The body of a pneumatic rotary gripper needs a front end that carries the turning spindle and its end stops. Sizes in mm run forward from the joint with the housing, and sideways and up from the swivel axis.

- Housing: 52 x 37, corners chamfered 3; bore 24; M4 threads at ±21, ±14; a 3 mm dowel 14 right and 14 down, standing out 4. Its piston stops 2.8 behind the joint, or 2.6 with the end stops trimmed out.
- Bearing 12 x 24 x 10, from 2 to 12, held by an M25 x 0.75 ring nut; 850 N axially, either way.
- Spindle journal 13.9, sealed against 8 bar.
- Two upright M4 stop screws with lock nuts, 20.5 left and right, 11 forward; 29 N each, plus the blow.
- The stops on the head sweep below them at radius 19 to 25, back to 9 from the joint.
- The head starts at 16.
- Switches of 4 mm slide in along the top, at ±9.5, 16.4 up.
- 400 a year.

The sweep of the stops shapes this piece. I leave an 8 mm plate at the joint and a 36 mm round neck, each 1 mm clear of the moving stops. Above the sweep a ledge reaches forward to 15 mm. It is 6 mm thick at the stop screws, with open bays above for their lock nuts.

It is milled from 6061-T6 flat bar in three set-ups and anodised black, with the fits masked. The bearing's outer ring rests on a shoulder between 20.5 and 24 mm diameter: 850 N / 122 mm² = 7 MPa, besides the ring nut's clamping. Behind it a 14 mm throat holds the journal's O-ring.

A 23.96 mm pilot, 2.3 long, centres the cap in the housing and ends 0.3 short of the piston at its nearest. The dowel enters a radial slot, so it clocks the cap without fighting the pilot. The M4 screw heads are sunk to end 5.3 mm from the joint, clear of the lock nuts and the stops.

CAD program (build123d, mm):

```python
"""Front cap. The swivel axis runs along y; y = 0 is the joint with the housing, and forward is -y."""

from math import atan, degrees, radians, tan
from build123d import *

BODY_W, BODY_H, BODY_CHAMFER = 52, 37, 3
SIDE, TOP = BODY_W / 2, BODY_H / 2
SLOT_X, SLOT_Z, SLOT_D, SLOT_MOUTH = 9.5, 16.4, 4.3, 3  # C-slots for 4 mm round cylinder switches
CORNER_X, CORNER_Z, CORNER_HOLE = 21, 14, 4.3
CORNERS = [(i * CORNER_X, k * CORNER_Z) for k in (1, -1) for i in (1, -1)]
DOWEL_X = 14
DOWEL_DEPTH = 4.5
DOWEL_SLOT = (4, 3.02)
FRONT_DOWEL = (DOWEL_X, -CORNER_Z)
EDGE = 0.3
PITCH = {2.5: 0.45, 3: 0.5, 4: 0.7, 5: 0.8, 8: 0.75, 25: 0.75}  # ISO metric: coarse to M5, fine above
DRILL_POINT = 140
GROOVE_W = 2
GROOVE_H = 1.3
FINE_H = 0.8
PILOT_D, PILOT_L = 23.96, 2.3
FACE_SEAL_D, FACE_SEAL_W = 31.6, 1.5
CAP_T, CAP_L, NECK_D, NECK_FILLET = 8, 15, 36, 2
LEDGE_UNDER, LEDGE_TOP, LEDGE_CHAMFER = 4, 10, 2
BAY_X, BAY_Y, BAY_R = 14, -5.3, 3
CAP_SEAT_D, CAP_SEAT_Y = 7.4, -2.2
FRONT_BEARING, FRONT_BEARING_Y = (12, 24, 10), -12
THROAT_D, CAP_RELIEF_D, RELIEF_DEPTH, CAP_SEAL_Y = 14, 20.5, 0.4, -0.7
BEARING_NUT_THREAD = 25
BEARING_NUT_DEPTH = 3.5
BEARING_NUT_TO = -10.2
STOP_X = 20.5
STOP_Y = -11
STOP_THREAD = 4
JOURNAL_D = 13.9
Y = Vector(0, 1, 0)
Z = Vector(0, 0, 1)


def across(y):
    """The plane square to the swivel axis at y, seen from the jaws."""
    return Plane.XZ.offset(-y)


def turned(profile, at=(0, 0, 0), way=Z, mode=Mode.ADD):
    """Revolves a profile of (diameter, distance) about the line from at along way."""
    frame = Plane(at, z_dir=way)
    with BuildSketch(Plane(at, x_dir=frame.x_dir, z_dir=-frame.y_dir)) as section:
        Polygon(*[(d / 2, s) for d, s in profile], align=None)
    revolve(section.sketch, Axis(at, way), mode=mode)


def bored(profile, at=(0, 0, 0), way=Z):
    turned([(0, profile[0][1]), *profile, (0, profile[-1][1])], at, way, Mode.SUBTRACT)


def point_length(d):
    return d / 2 / tan(radians(DRILL_POINT / 2))


def drilled(at, way, d, depth):
    turned([(0, 0), (d, 0), (d, depth), (0, depth + point_length(d))], at, way, Mode.SUBTRACT)


def counterbored(at, way, d, depth):
    bored([(d, 0), (d, depth)], at, way)


def dowel_slot(y, way, place):
    with BuildSketch(across(y)) as slot:
        with Locations(place):
            SlotOverall(*DOWEL_SLOT, rotation=degrees(atan(place[1] / place[0])))
    extrude(slot.sketch, DOWEL_DEPTH, dir=way, mode=Mode.SUBTRACT)


def ring_groove(d_from, d_to, at, width, way=Z):
    turned([(d_from, at), (d_to, at), (d_to, at + width), (d_from, at + width)], way=way, mode=Mode.SUBTRACT)


def body_outline(lower=BODY_CHAMFER):
    half = [(SIDE - BODY_CHAMFER, TOP), (SIDE, TOP - BODY_CHAMFER), (SIDE, lower - TOP), (SIDE - lower, -TOP)]
    return half + [(-x, z) for x, z in reversed(half)]


def body_section(y_from, y_to, lower=BODY_CHAMFER):
    with BuildSketch(across(y_from)) as section:
        Polygon(*body_outline(lower), align=None)
    extrude(section.sketch, y_to - y_from, dir=Y)


def sensor_slots(y_from, y_to):
    with BuildSketch(across(y_from)) as slots:
        with Locations((SLOT_X, SLOT_Z), (-SLOT_X, SLOT_Z)):
            Circle(SLOT_D / 2)
            Rectangle(SLOT_MOUTH, SLOT_D, align=(Align.CENTER, Align.MIN))
    extrude(slots.sketch, y_to - y_from, dir=Y, mode=Mode.SUBTRACT)


SHOULDER_Y = FRONT_BEARING_Y + FRONT_BEARING[2]
BEARING_NUT_DRILL = BEARING_NUT_THREAD - PITCH[BEARING_NUT_THREAD]
SEAT_LEAD_IN = (BEARING_NUT_DRILL - FRONT_BEARING[1]) / 2
CAP_BORE = [(BEARING_NUT_DRILL, BEARING_NUT_TO), (FRONT_BEARING[1], BEARING_NUT_TO + SEAT_LEAD_IN), (FRONT_BEARING[1], SHOULDER_Y), (CAP_RELIEF_D, SHOULDER_Y),
            (CAP_RELIEF_D, SHOULDER_Y + RELIEF_DEPTH), (THROAT_D, SHOULDER_Y + RELIEF_DEPTH), (THROAT_D, PILOT_L - EDGE), (THROAT_D + 2 * EDGE, PILOT_L)]

with BuildPart() as cap:
    body_section(-CAP_L, 0)
    # The moving stops' path round the neck, under the ledge
    with BuildSketch(across(-CAP_T)) as path:
        with Locations((0, LEDGE_UNDER)):
            Rectangle(2 * BODY_W, BODY_H, align=(Align.CENTER, Align.MAX))
        Circle(NECK_D / 2, mode=Mode.SUBTRACT)
        fillet(path.vertices().group_by(Axis.Y)[-1].sort_by(Axis.X)[1:3], NECK_FILLET)
    extrude(amount=CAP_L - CAP_T, mode=Mode.SUBTRACT)
    # Bays for the stop screws' nuts
    with BuildSketch(Plane.XY.offset(LEDGE_TOP)):
        with Locations((BODY_W, -2 * CAP_L), (-BODY_W, -2 * CAP_L)):
            RectangleRounded(2 * (BODY_W - BAY_X), 2 * (2 * CAP_L + BAY_Y), BAY_R)
    extrude(amount=TOP, mode=Mode.SUBTRACT)
    nose = cap.faces().sort_by(Axis.Y)[0].edges()
    chamfer(nose.group_by(Axis.X)[0] + nose.group_by(Axis.X)[-1] + nose.group_by(Axis.Z)[-1], LEDGE_CHAMFER)
    sensor_slots(-CAP_L, 0)
    # Pilot, thread of the bearing nut, bearing seat and seal grooves
    turned([(0, 0), (PILOT_D, 0), (PILOT_D, PILOT_L - EDGE), (PILOT_D - 2 * EDGE, PILOT_L), (0, PILOT_L)], way=Y)
    counterbored((0, -CAP_L, 0), Y, BEARING_NUT_THREAD, BEARING_NUT_DEPTH)
    counterbored((0, -CAP_L, 0), Y, BEARING_NUT_DRILL, BEARING_NUT_TO + CAP_L)
    bored(CAP_BORE, way=Y)
    ring_groove(FACE_SEAL_D - 2 * FACE_SEAL_W, FACE_SEAL_D, -FINE_H, FINE_H, Y)
    ring_groove(JOURNAL_D, JOURNAL_D + 2 * GROOVE_H, CAP_SEAL_Y, GROOVE_W, Y)
    for x, z in CORNERS:
        drilled((x, 0, z), -Y, CORNER_HOLE, CAP_T)
        counterbored((x, CAP_SEAT_Y, z), -Y, CAP_SEAT_D, CAP_T)
    dowel_slot(0, -Y, FRONT_DOWEL)
    for x in (STOP_X, -STOP_X):
        counterbored((x, STOP_Y, LEDGE_TOP), -Z, STOP_THREAD, LEDGE_TOP - LEDGE_UNDER + NECK_FILLET)

result = cap.part
```
